- Design the handle by which a gas panel is lifted into an exhausted indoor gas box. Two handles stand across the panel's centre of mass, one for each person.
- Datum: top of the panel's deck, midway between the handle's feet. The deck is 2.5 mm sheet with two 5.5 mm holes, at -52 and +52 mm, open from below.
- A washer 10 mm across and 1 mm thick lies on the deck at each hole.
- Gas components stand as near as 20 mm beside the line between the holes, and one begins 10.5 mm beyond a hole. Above the deck, 120 mm is free.
- A whole hand must close round the grip.
- Worst load: one person briefly holds the entire 19.9 kg panel by one handle, 19.9 x 9.81 = 195 N, taken as 200 N upward at mid-span. It must not bend permanently.
- 600 a year.

The handle has to carry 200 N between feet 104 mm apart and leave room for a hand. A single bent rod does this without a weld. I use 8 mm 304 stainless, which needs no paint in the gas box.

- **Rod diameter:** taken as simply supported, 200 x 104 / 4 / 50.3 mm³ = 103 MPa, about half the yield of 304. A 6 mm rod would see 200 x 104 / 4 / 21.2 = 245 MPa, above that yield.
- **Hand room:** the rod's centreline is 38 mm above its feet, so 35 mm is open between bar and deck, washers included. The legs are 96 mm apart inside.
- **Bends:** the 18 mm centreline radius is over twice the rod diameter, which suits plain rod bending.
- **Feet:** each end is tapped M5, 10 mm deep, for a screw from below. This leaves 1.5 mm of wall round the thread and puts no screw head in the hand's way. The core hole runs on to 12.5 mm to give the tap room.

CAD program (FreeCAD, mm):

```python
"""Carrying handle. Its feet are at z = 0, on the washers, 1 mm above the top of the deck."""

from math import cos, radians, tan

import FreeCAD as App
import Part
from FreeCAD import Vector

GRIP_D = 8
GRIP_SPAN = 104
GRIP_H = 38
GRIP_R = 18
GRIP_TAP = 10
GRIP_CORE = 12.5
CORE_M5 = 4.2
POINT = tan(radians(31))  # a drill's point, per mm of radius


def drilled(shape, at, along, d, depth):
    shape = shape.cut(Part.makeCylinder(d / 2, depth, at, along))
    return shape.cut(Part.makeCone(d / 2, 0, d / 2 * POINT, at + along * depth, along))


x = GRIP_SPAN / 2
bend = GRIP_R * (1 - cos(radians(45)))

left_low = Vector(-x, 0, 0)
left_high = Vector(-x, 0, GRIP_H - GRIP_R)
left_mid = Vector(-x + bend, 0, GRIP_H - bend)
top_left = Vector(-x + GRIP_R, 0, GRIP_H)
top_right = Vector(x - GRIP_R, 0, GRIP_H)
right_mid = Vector(x - bend, 0, GRIP_H - bend)
right_high = Vector(x, 0, GRIP_H - GRIP_R)
right_low = Vector(x, 0, 0)

path = Part.Wire([
    Part.LineSegment(left_low, left_high).toShape(),
    Part.Arc(left_high, left_mid, top_left).toShape(),
    Part.LineSegment(top_left, top_right).toShape(),
    Part.Arc(top_right, right_mid, right_high).toShape(),
    Part.LineSegment(right_high, right_low).toShape(),
])
profile = Part.Wire([Part.makeCircle(GRIP_D / 2, left_low, Vector(0, 0, 1))])
handle = path.makePipeShell([profile], True, False)

for end in (-x, x):
    handle = handle.cut(Part.makeCylinder(2.5, GRIP_TAP, Vector(end, 0, 0)))  # M5
for end in (-x, x):
    handle = drilled(handle, Vector(end, 0, 0), Vector(0, 0, 1), CORE_M5, GRIP_CORE)

result = handle
Part.show(result)
```
